This upright wall separates a drive wheel from the lift in a 1,000 kg transport robot. Measured y forward from the axle and z from the ground, it stands on a floor plate at z 31.4, from y −412 to 360. Cross plates meet its inner face at y −357, −109 and 357, and a castor plate rests on it at z 119 behind y −355.

A rocker swings 0.5 mm outside it on a 25 mm pin at y 190, z 100, which loads the wall with 6 kN; an outboard plate holds the pin's other end. The rocker's 16 mm pin at y 280, z 100 must stop at ±3°. An octagonal motor, 80 mm across flats, passes through at y 0, z 100, with plugs reaching 50 mm forward, and moves 10 mm up and down. M4 screws enter from above at y ±25, z 181.4 and y 205, z 131.5. We need 1,000 a year.

The wall joins floor, hinge and castor plate, so I make it one flat plate of 7.94 mm S355, laser cut and welded in. Three 20 mm tabs set its place in the floor's slots.

The hinge bore is reamed after welding, in line with the outboard plate, because weld distortion would cock the pin. Bearing pressure is 6,000 / (25 × 7.94) = 30 MPa.

The rocker's stop costs no piece beyond its pin. An arc slot 17.5 mm wide runs at 90 mm radius about the hinge. Its centre line covers ±2.5°, and the 16 mm pin's play adds the last 0.5°.

The motor window is 108 × 112 mm. That leaves 4 mm ahead of the plugs and about 5 mm above and below the swinging motor. Its R32 corners keep metal round the opening. The top edge steps down to 119 mm under the castor plate and rises to 181.4 mm for the upper screws. All three M4 threads go into the plate's edge, 8 mm deep. Two windows towards the rear save weight.

The model, in CadQuery:

```python
"""Side rib, drawn flat: x is the brief's y, forward from the axle, y is its z, up from the ground, and z is the plate's thickness."""

import math
import cadquery as cq


def polar(radius, angle):
    return radius * math.cos(math.radians(angle)), radius * math.sin(math.radians(angle))


def both(*points):
    """Each point and its twin across the centre line."""
    return [(s * x, y) for s in SIDES for x, y in points]


SIDES = (1, -1)
SKIN_T = 1.52
RIB_T = 4.76
PLATE_T = 7.94
PITCH = {3: 0.5, 4: 0.7, 5: 0.8, 6: 1, 8: 1.25, 10: 1.5, 12: 1.75}
FRONT_TOP = 188
TOP_PILLAR_Y, TOP_PILLAR = 205, 55  # place and length of a pillar that screws into the top edge and holds the robot's cover
GROUND_GAP = 25
FLOOR_T, FLOOR_SUNK = RIB_T, 1.6  # the floor's underside lies this far above the body's lowest edge, which leaves room for a weld
FLOOR_Z = GROUND_GAP + FLOOR_SUNK + FLOOR_T
CASTOR_H = 119
CASTOR_TOP = CASTOR_H + PLATE_T
TAB_L = 20
TAB_H = 4
CROSS_Y = 355
FRONT_RIB_TOP = 90
WEB_Y = CROSS_Y + RIB_T
HOOP_POST = 150
HOOP_Z = FLOOR_Z + HOOP_POST
RIB_LEDGE = FRONT_TOP - SKIN_T - TOP_PILLAR
RIB_OUTLINE = [(-412, FLOOR_Z), (WEB_Y, FLOOR_Z), (WEB_Y, FRONT_RIB_TOP), (285, RIB_LEDGE), (190, RIB_LEDGE), (70, HOOP_Z), (-70, HOOP_Z), (-150, CASTOR_TOP),
               (-CROSS_Y, CASTOR_TOP), (-CROSS_Y, CASTOR_H), (-412, CASTOR_H)]
MOTOR_WINDOW_W = 108
RIB_WINDOW_H = 112
RIB_TABS = (-260, 190, 320)
AXLE_Z, HINGE_Y, HINGE_Z, ROCK = 100, 190, 100, 3
STOP_PIN_Y = 280
STOP_PIN_D = 16
STOP_SLOT_W = 17.5
HINGE_PIN_D = 25
HOOP_SCREW_Y = 25
HOOP_THREAD = 8


def tapped(point, d, depth):
    """A blind thread down from the top edge, with the tap drill three pitches deeper."""
    x, y = point
    edge = cq.Workplane("XZ", origin=(x, y, PLATE_T / 2))
    thread = edge.circle(d / 2).extrude(depth)
    drill = edge.circle(round(d - PITCH[d], 1) / 2).extrude(depth + 3 * PITCH[d])
    return thread.union(drill)


def slab(length, width, radius, points):
    """Blocks as thick as the plate, with rounded corners."""
    return (
        cq.Workplane("XY")
        .pushPoints(points)
        .box(length, width, PLATE_T, centered=(True, True, False))
        .edges("|Z")
        .fillet(radius)
    )


RIB_THREADS = both((HOOP_SCREW_Y, HOOP_Z)) + [(TOP_PILLAR_Y, RIB_LEDGE)]

lever = STOP_PIN_Y - HINGE_Y
swing = ROCK - math.degrees((STOP_SLOT_W - STOP_PIN_D) / 2 / lever)
inner, outer = lever - STOP_SLOT_W / 2, lever + STOP_SLOT_W / 2
end_x, end_y = polar(lever, swing)
cap_x, cap_y = polar(STOP_SLOT_W / 2, swing + 90)
tip_x, tip_y = end_x + cap_x, end_y + cap_y

# the stop pin's slot, an arc about the hinge
stop_slot = (
    cq.Workplane("XY", origin=(HINGE_Y, HINGE_Z, 0))
    .moveTo(*polar(outer, -swing))
    .threePointArc((outer, 0), polar(outer, swing))
    .threePointArc((tip_x, tip_y), polar(inner, swing))
    .threePointArc((inner, 0), polar(inner, -swing))
    .threePointArc((tip_x, -tip_y), polar(outer, -swing))
    .close()
    .extrude(PLATE_T, both=True)
)

rib = (
    cq.Workplane("XY")
    .polyline(RIB_OUTLINE)
    .close()
    .extrude(PLATE_T)
    .union(slab(TAB_L, 2 * TAB_H, 1, [(u, FLOOR_Z) for u in RIB_TABS]))
    .cut(stop_slot)
    .cut(slab(MOTOR_WINDOW_W, RIB_WINDOW_H, 32, [(0, AXLE_Z)]))
    .cut(slab(60, 44, 20, [(y, 76) for y in (-215, -300)]))
    .cut(cq.Workplane("XY", origin=(HINGE_Y, HINGE_Z, 0)).circle(HINGE_PIN_D / 2).extrude(PLATE_T, both=True))
)
for spot in RIB_THREADS:
    rib = rib.cut(tapped(spot, 4, HOOP_THREAD))

result = rib
```
